Each flank of the robot looks sideways with a range sensor, and it needs a housing on the track unit's outer plate: two a robot, 40 a year.

Datum: a point on the plate's outer face; x runs to the robot's rear on the left side, y up. The plate is 4 mm thick and can be tapped. The housing must cover an 18 mm hole at (23, -25). A plugged lead comes through at (10, 8), 18 mm across, and stands 22 mm out.

The sensor is a 22 mm panel device that faces straight out. Its flange is 28 mm across and 3 thick, its body reaches 18 mm behind the flange, and a nut 27 mm across flats and 6 high holds it. Its lead leaves sideways, from the body as from the plug, and needs room for one turn.

Stand out no more than 80 mm. If the housing catches a post, the track can push it with 520 N. Rain and wash water will get in behind.

The depth adds up from the plate: 22 mm of plug, 3 clear, 18 of sensor body and 3 of flange make 46. The covered hole reaches 34 + 9 = 43 mm from the centre, so the inside radius is 44 and the drum is 94 mm across with a 3 mm wall.

At 40 a year I print it in PA12 powder and paint it. Printing lets pillars, wall and sensor seat be one piece. The sensor's flange sinks into a 3 mm recess, so nothing sticks out to snag, and the face tapers at its rim.

Four 12 mm pillars on a 33 mm radius carry long M4 screws into the plate, with their heads sunk. If 520 N catches the outer edge, 520 × 46 / 80 gives about 300 N on the far screw. The printed wall still needs a knock test.

A half-round drain, 6 mm wide and 3 high, opens at the lowest point of the rim, against the plate. A shallow groove runs round the drum 14 mm from the face.

The part in CadQuery (millimetres):

```python
"""Side housing."""

import math
import cadquery as cq


def sin(degrees):
    return math.sin(math.radians(degrees))


def cos(degrees):
    return math.cos(math.radians(degrees))


def ring(radius, count, start=0, centre=(0, 0)):
    """Points evenly spaced on a circle."""
    return [(centre[0] + radius * cos(start + 360 * k / count), centre[1] + radius * sin(start + 360 * k / count)) for k in range(count)]


CLEAR = {3: 3.4, 4: 4.5, 5: 5.5, 6: 6.6, 8: 9}
PANEL_HOLE = 22.5
DRUM_D = 94
DRUM_L = 46
DRUM_LID = 14
DRUM_WALL = 3
DRUM_SEAM = 0.7
DRUM_SCREWS, DRUM_SCREW_SUNK, DRUM_DRAIN = ring(33, 4), 4.5, 6
PROBE_D = 28
PROBE_T = 3
PROBE_BOSS = 36


def half_section(*points):
    """Half the section of a turned piece, through (radius, z) or (radius, z, chamfer)."""
    v, out = [cq.Vector(*p[:2]) for p in points], []
    for before, p, after, point in zip(v[-1:] + v, v, v[1:] + v[:1], points):
        out += [p + (q - p).normalized() * point[2] for q in (before, after)] if len(point) > 2 else [p]
    return cq.Workplane("XZ").polyline(out).close()


def make_side_housing():
    r, seam, recess, seat = DRUM_D / 2, DRUM_L - DRUM_LID, PROBE_D / 2 + 0.25, DRUM_L - PROBE_T
    body = half_section(
        (r - DRUM_WALL, 0), (r, 0), (r, seam - DRUM_SEAM), (r - DRUM_SEAM, seam), (r, seam + DRUM_SEAM), (r - 3, DRUM_L, 2), (recess, DRUM_L), (recess, seat),
        (PANEL_HOLE / 2, seat, 0.3), (PANEL_HOLE / 2, seat - DRUM_WALL), (PROBE_BOSS / 2, seat - DRUM_WALL), (PROBE_BOSS / 2, DRUM_L - DRUM_WALL),
        (r - DRUM_WALL - 3, DRUM_L - DRUM_WALL), (r - DRUM_WALL, seam),
    ).revolve(360, (0, 0, 0), (0, 1, 0))
    drain = cq.Workplane("XZ", origin=(0, -r, 0)).circle(DRUM_DRAIN / 2).extrude(-(DRUM_WALL + 1))
    posts = cq.Workplane("XY").pushPoints(DRUM_SCREWS).circle(6).extrude(DRUM_L - 1)
    return (
        body.cut(drain)
        .union(posts)
        .copyWorkplane(cq.Workplane("XY", origin=(0, 0, DRUM_L)))
        .pushPoints(DRUM_SCREWS)
        .cboreHole(CLEAR[4], 8, DRUM_SCREW_SUNK)
    )


result = make_side_housing()
```
